The rear end of an underwater gripper's sealed barrel needs a removable closure that also carries the electrical connector.

Dimensions run inward from the barrel's end face.
- Barrel: 36 mm outside. Mouth 32.3 mm in diameter for 6 mm, a ramp of 1.2 mm, then a seal seat of 31.5 mm to 16 mm depth.
- Two M2.5 × 6 countersunk screws enter through the barrel from opposite sides, 4 mm from its end.
- Connector: M8 × 1 on the axis, thread 8 mm long, with a face seal under a head 13 mm across.
- The gearmotor's terminals end 20 mm inside. Two leads, 1.5 mm thick, must turn between them and the connector.
- Outside pressure 0.5 MPa; fresh and sea water.
- Opened for repairs with hand tools. 120 a year.

Pressure pushes the closure inward with 0.5 × 779 mm² = 390 N, so a 36 mm shoulder, 4 mm thick, rests on the barrel's end. The two screws only stop it from coming out.

Seal diameters must be true to each other, which makes this a turned piece: 6061, anodised. The plug is 31.4 mm in diameter and 15 mm long. Its two grooves have a 29.1 mm floor, so O-rings of 1.5 mm cord are squeezed to 1.2 mm, or 20%. On the way in they measure 32.1 mm and pass the barrel's 32.3 mm mouth without touching the screw holes.

The end is solid for 11 mm, from 4 mm outside to 7 mm inside. That gives the connector its full thread and surrounds the screws' tapped holes at 4 mm, which stop well short of the centre. Beyond it the plug is hollowed to 25 mm diameter, where the leads can turn. The wall left under the seal grooves is 2 mm.

The model, in build123d:

```python
"""Gripper cap."""

from build123d import *

PITCH = {2: 0.4, 2.5: 0.45, 3: 0.5, 4: 0.7, 5: 0.8, 6: 1, 8: 1, 10: 1, 12: 1}  # ISO metric, fine from M8 up
PORT_THREAD = 8
BARREL_OD = 36
BARREL_PLUG = 31.4
BARREL_PLUG_L = 15
BARREL_LOCK_AT = 4
BARREL_SEAL_AT = (8.7, 12.1)
BARREL_SEAL_D = 29.1
SMALL_SEAL_W = 2
BARREL_MOUTH_D = 32.3
BARREL_MOUTH_L = 6
END_CAP_L = 4
END_CAP_DISC = 11
GEARMOTOR_D = 25
X = Vector(1, 0, 0)
Z = Vector(0, 0, 1)


def place(at, axis, across=None):
    return Location(Plane(Vector(at), x_dir=across, z_dir=axis))


def around(r, z, angle):
    """On a turned piece, z pointing outward."""
    return Rot(0, 0, angle) * place((r, 0, z), X, Z)


def profile(*points):
    """Half section of a turned piece from (r, z) or (r, z, chamfer)."""
    with BuildSketch(Plane.XZ) as section:
        Polygon(*[p[:2] for p in points], align=None)
        for p in points:
            if len(p) > 2:
                chamfer(section.vertices().sort_by_distance((p[0], p[1], 0))[0], p[2])
    return section.sketch


def rod(d, a, b):
    return Solid.make_cylinder(d / 2, (Vector(b) - Vector(a)).length, Plane(Vector(a), z_dir=Vector(b) - Vector(a)))


def groove(d0, d1, z, width):
    return rod(d1, (0, 0, z - width / 2), (0, 0, z + width / 2)) - rod(d0, (0, 0, z - width), (0, 0, z + width))


def revolved(*points):
    with BuildPart() as body:
        revolve(profile(*points), Axis.Z)
    return body.part


def tapped(d, depth):
    """A blind tapped hole, drilled two pitches deeper."""
    core, end = (d - PITCH[d]) / 2, depth + 2 * PITCH[d]
    return revolved((0, 1), (d / 2, 1), (d / 2, -depth), (core, -depth), (core, -end), (0, -end - 0.6 * core))


def cut(tool, *places):
    add([at * tool for at in places] if places else tool, mode=Mode.SUBTRACT)


BARREL_PILOT = BARREL_MOUTH_D - 0.1


def barrel_plug(z, way):
    """Contour of a plug from its shoulder at z to the start of its sealing length."""
    return [(r, z + way * along) for r, along in ((BARREL_OD / 2, 0), (BARREL_PILOT / 2, 0), (BARREL_PILOT / 2, BARREL_MOUTH_L - 0.3), (BARREL_PLUG / 2, BARREL_MOUTH_L + 0.4))]


with BuildPart() as cap:
    revolve(profile((PORT_THREAD / 2, -END_CAP_L), (BARREL_OD / 2, -END_CAP_L, 0.8), *barrel_plug(0, 1), (BARREL_PLUG / 2, BARREL_PLUG_L, 0.8),
                    (GEARMOTOR_D / 2, BARREL_PLUG_L), (GEARMOTOR_D / 2, END_CAP_DISC - END_CAP_L), (PORT_THREAD / 2, END_CAP_DISC - END_CAP_L)), Axis.Z)
    cut([groove(BARREL_SEAL_D, BARREL_OD, z, SMALL_SEAL_W) for z in BARREL_SEAL_AT])
    cut(tapped(2.5, 5), *[around(BARREL_PILOT / 2, BARREL_LOCK_AT, a) for a in (0, 180)])

result = cap.part
```
